A small walking robot for a compact-disc contest needs a flat chassis, one a year, in which the disc theme shows. From its centre, with x to the left and y to the rear, M3 bolts pass at (±26, −41) and (±36, −1) mm for a lid, and at (±23.5, −8) and (±23.5, 46) mm for a circuit board. Four servos and two battery holders are bonded underneath, out to almost 60 mm from the centre, and the front legs swing past from 65 mm. Twelve wires of 1.1 mm and four of 1.3 mm rise through the middle, around a screwdriver on the axis. Opposite legs can each push up with 3.1 N, 76 mm out; straps 25 mm below the chassis tie each servo pair together.

The theme, the bonded area and the hole in the middle all point to a whole compact disc: polycarbonate, 120 mm across and 1.2 mm thick. Its 15 mm hole lets the wires sit round the edge and leaves the centre to the screwdriver.

Alone it would be too limp. The legs bend it with 3.1 × 76 ≈ 236 N mm, about 9 MPa across the section at the hole. Polycarbonate bears that, but the disc would fold by some 11° on each side. The straps turn that moment into about 9.5 N of tension below and the same compression in the disc, so I add no ribs, and the underside stays flat for bonding.

The eight bolt holes are 3.4 mm, which gives M3 some play to line up lid and board. The outermost still has 6.6 mm of material to the rim. The disc comes with its rim and middle hole, so only the bolt holes are left to make. They go straight through and are drilled on a backing board, as a laser would char the polycarbonate.

CAD program (build123d, mm):

```python
"""Chassis disc."""

from build123d import *

SIDES = (1, -1)
DISC_R, DISC_T, DISC_HOLE = 60, 1.2, 15
M3_HOLE = 3.4
LID_BOLTS = [(s * x, y) for x, y in ((26, -41), (36, -1)) for s in SIDES]
BOARD_BOLTS = [(s * 23.5, y) for y in (-8, 46) for s in SIDES]

with BuildPart() as disc:
    with BuildSketch():
        Circle(DISC_R)
        Circle(DISC_HOLE / 2, mode=Mode.SUBTRACT)
        with Locations(*LID_BOLTS, *BOARD_BOLTS):
            Circle(M3_HOLE / 2, mode=Mode.SUBTRACT)
    extrude(amount=DISC_T)

result = disc.part
```
